A control board lies open on the floor of a tabletop rehabilitation machine, where sweat, cleaner and gear grease can drip on it. It needs a cover.

Datum: the floor's upper face under the board's centre; x to the rear, y to the far side.
- Board: 104 mm (x) by 64 mm (y), upper face 6 mm above the floor.
- The tallest plug ends 22 mm up, and its leads need 10 mm more to turn.
- Leads up to 4.5 mm thick leave at the front, rear and far side, staying below 24 mm there. None leaves at the near side.
- The floor has two 4.5 mm holes at x = -28 and 42, y = -46, reached from below.
- Drips must fall clear of the board on all sides.
- No load beyond its own weight and handling.
- 1,500 a year.

Water comes from above and leads from three sides, so this is a roof with one wall. I cut it from 1.5 mm 5052 aluminium and bend it; at 1,500 a year that needs no tool, and the metal can stay bare indoors.

The roof is 135 x 80.5 mm. It overhangs the board by 19 mm in front, 12 mm at the rear and far side, and 4.5 mm at the near side, where the wall comes down. Its underside is 32.5 mm above the floor, just over the 32 mm that plug and leads need.

Three 8 mm lips make drips fall at the edge. They end 26 mm above the floor, so the leads pass beneath. The corners are left open by 3.5 mm, so that neighbouring lips bend without meeting.

The near wall turns outward into a foot. Two self-clinching M4 nuts in it take screws from below, since 1.5 mm sheet is too thin for a good thread.

The model, in FreeCAD:

```python
"""Board lid. A roof over the control board: it stands on its near wall, and the leads pass under its three drip lips.
The brief's datum, on the floor under the board's centre, is here at x = 23, y = -8, z = 5.5."""

import FreeCAD as App
import Part
from FreeCAD import Vector
from math import sqrt

THIN = 1.5
SHEET = 2
CLINCH = {4: (5.4, 7.9, 2), 5: (6.4, 8.7, 2), 6: (8.7, 11, 4)}  # self-clinching nuts: shank, body, height
FOOT_H = 2
FLOOR_Z = FOOT_H + SHEET
FLOOR_TOP = FLOOR_Z + THIN
LID_X, LID_Y, LID_TOP, LID_LIP, LID_FOOT = (-48, 87), (-44.5, 36), 39.5, 8, -61  # the drip lid overhangs the board all round
LID_SCREWS = [(-5, -54), (65, -54)]


def filleted(corners):
    """The face inside square corners (point, radius), rounded off where the radius is not 0."""
    edges = []
    for (before, _), (point, r), (after, after_r) in zip(corners[-1:] + corners[:-1], corners, corners[1:] + corners[:1]):
        back_way = (before - point).normalize()
        on_way = (after - point).normalize()
        leave = point + on_way * r
        if r:
            middle = point + (back_way + on_way) * (r * (1 - sqrt(0.5)))
            edges.append(Part.Arc(point + back_way * r, middle, leave).toShape())
        edges.append(Part.LineSegment(leave, after - on_way * after_r).toShape())
    return Part.Face(Part.Wire(edges))


(front, back), (near, far), relief = LID_X, LID_Y, 2 * THIN + 0.5
lip_z = LID_TOP - LID_LIP

# far lip, roof, near wall and foot
x = front + relief
side = filleted([
    (Vector(x, far, lip_z), 0),
    (Vector(x, far, LID_TOP), 2 * THIN),
    (Vector(x, near, LID_TOP), 2 * THIN),
    (Vector(x, near, FLOOR_TOP + THIN), THIN),
    (Vector(x, LID_FOOT, FLOOR_TOP + THIN), 0),
    (Vector(x, LID_FOOT, FLOOR_TOP), 0),
    (Vector(x, near + THIN, FLOOR_TOP), 2 * THIN),
    (Vector(x, near + THIN, LID_TOP - THIN), THIN),
    (Vector(x, far - THIN, LID_TOP - THIN), THIN),
    (Vector(x, far - THIN, lip_z), 0),
])
lid = side.extrude(Vector(back - front - 2 * relief, 0, 0))

# roof with the lips at both ends
y = far - relief
channel = filleted([
    (Vector(back, y, lip_z), 0),
    (Vector(back, y, LID_TOP), 2 * THIN),
    (Vector(front, y, LID_TOP), 2 * THIN),
    (Vector(front, y, lip_z), 0),
    (Vector(front + THIN, y, lip_z), 0),
    (Vector(front + THIN, y, LID_TOP - THIN), THIN),
    (Vector(back - THIN, y, LID_TOP - THIN), THIN),
    (Vector(back - THIN, y, lip_z), 0),
])
lid = lid.fuse(channel.extrude(Vector(0, -(far - near - 2 * relief), 0))).removeSplitter()

# the foot's upright corner edges
foot_corners = [e for e in lid.Edges if e.CenterOfMass.y < LID_FOOT + 0.01 and e.BoundBox.ZLength > THIN / 2]
lid = lid.makeFillet(3, foot_corners)

for x, y in LID_SCREWS:
    lid = lid.cut(Part.makeCylinder(CLINCH[4][0] / 2, THIN + 2, Vector(x, y, FLOOR_TOP - 1)))

result = lid
Part.show(result)
```
